300 a year: a plate that carries a servo motor beside a ball screw and lets us tension their belt. Datum is the screw's axis, u toward the motor, v up. The motor's axis is at u 85. Its flange is 60 square with a 50 mm pilot and four M5 on a 70 circle at 45°, and it lies in the same plane as the screw's end block. That block has M5 threads at u ±22, v ±24, and is 41 mm wide from the axis. A 42 mm bearing retainer with its screws stands 7.7 mm out of it. The plate must shift 2 mm each way along u. On its other face sits a belt housing, with M4 threads at u 48, v ±26 and 3 mm dowels at u 35, v ±26. The belt runs close to that face and pulls 100 N at peak. The bed is 42 mm below the axis.

Motor and end block share one plane, so a single flat plate can join them. I mill it from 6061-T6, 10 mm thick, and bore the motor's pilot together with that face so the shaft stands square to it.

The block's screws pass through slots with 4 mm between end centres, which gives the 2 mm shift each way. Their heads sit 5.3 mm deep, just under the belt-side face. The retainer stands in a window 43 high and 47 long, clear by 0.5 mm at both ends of the shift.

The motor screws into M5 threads in the plate. The housing is held from behind: its two screws lie at u 48, in the gap between the block's edge at 41 and the motor's at 55. The outline runs from u −31.5 to 115 and v ±31, flush with the motor's far side.

The part in OpenSCAD (millimetres):

```openscad
// Motor plate.

$fn = 96;
eps = 0.01;

CLEAR_M4 = 4.5;
CLEAR_M5 = 5.5;
LEAD_IN = 0.5;
PRESS = 0.02;
M4_SINK_D = 8;
M4_SINK = 4.5;
MOTOR_Y = 85;
PLATE_T = 10;
HOUSING_Y = [-31.5, 115];
HOUSING_H = 62;
HOUSING_CHAMFER = 2;
TENSION = 2;
PLATE_SCREW_PITCH = [44, 48];
PLATE_SINK_W = 9.2;
PLATE_SINK = 5.3;
PLATE_WINDOW = 43;
DOWEL_D = 3;
PLATE_SCREWS = [for (a = [-1, 1], b = [-1, 1]) [a * PLATE_SCREW_PITCH[0] / 2, b * PLATE_SCREW_PITCH[1] / 2]];  // a key reaches them past the belt
HOUSING_SCREWS = [for (s = [-1, 1]) [48, s * 26]];
DOWELS = [for (s = [-1, 1]) [35, s * 26]];
MOTOR_PILOT_D = 50;
MOTOR_PCD = 70;
MOTOR_SCREWS = [for (a = [45, 135, 225, 315]) [MOTOR_Y + MOTOR_PCD / 2 * cos(a), MOTOR_PCD / 2 * sin(a)]];

// Holes that go depth into the top face.
module drill(points, d, depth) {
    for (p = points)
        translate([p[0], p[1], PLATE_T - depth])
            cylinder(d = d, h = depth + eps);
}

// A 45 degree chamfer at the mouth of holes of diameter d.
module sink(points, d, by = LEAD_IN) {
    for (p = points)
        translate([p[0], p[1], PLATE_T - by])
            cylinder(r1 = d / 2, r2 = d / 2 + by + eps, h = by + eps);
}

// Slots along x that go depth into the bottom face.
module slots(points, d, depth) {
    for (p = points)
        translate([p[0], p[1], -eps])
            linear_extrude(depth + eps)
                hull()
                    for (s = [-1, 1])
                        translate([s * TENSION, 0])
                            circle(d = d);
}

module housing_face() {
    length = HOUSING_Y[1] - HOUSING_Y[0];
    translate([(HOUSING_Y[0] + HOUSING_Y[1]) / 2, 0])
        hull() {
            square([length - 2 * HOUSING_CHAMFER, HOUSING_H], center = true);
            square([length, HOUSING_H - 2 * HOUSING_CHAMFER], center = true);
        }
}

module plate() {
    motor = [[MOTOR_Y, 0]];
    through = PLATE_T + eps;
    difference() {
        linear_extrude(PLATE_T) housing_face();
        drill(motor, MOTOR_PILOT_D, through);
        sink(motor, MOTOR_PILOT_D);
        drill(MOTOR_SCREWS, 5, through);
        // The plate slides on its four screws to tension the belt
        slots([[0, 0]], PLATE_WINDOW, through);
        slots(PLATE_SCREWS, CLEAR_M5, through);
        slots(PLATE_SCREWS, PLATE_SINK_W, PLATE_SINK);
        drill(HOUSING_SCREWS, CLEAR_M4, through);
        drill(HOUSING_SCREWS, M4_SINK_D, M4_SINK);
        drill(DOWELS, DOWEL_D - PRESS, through);
    }
}

plate();
```
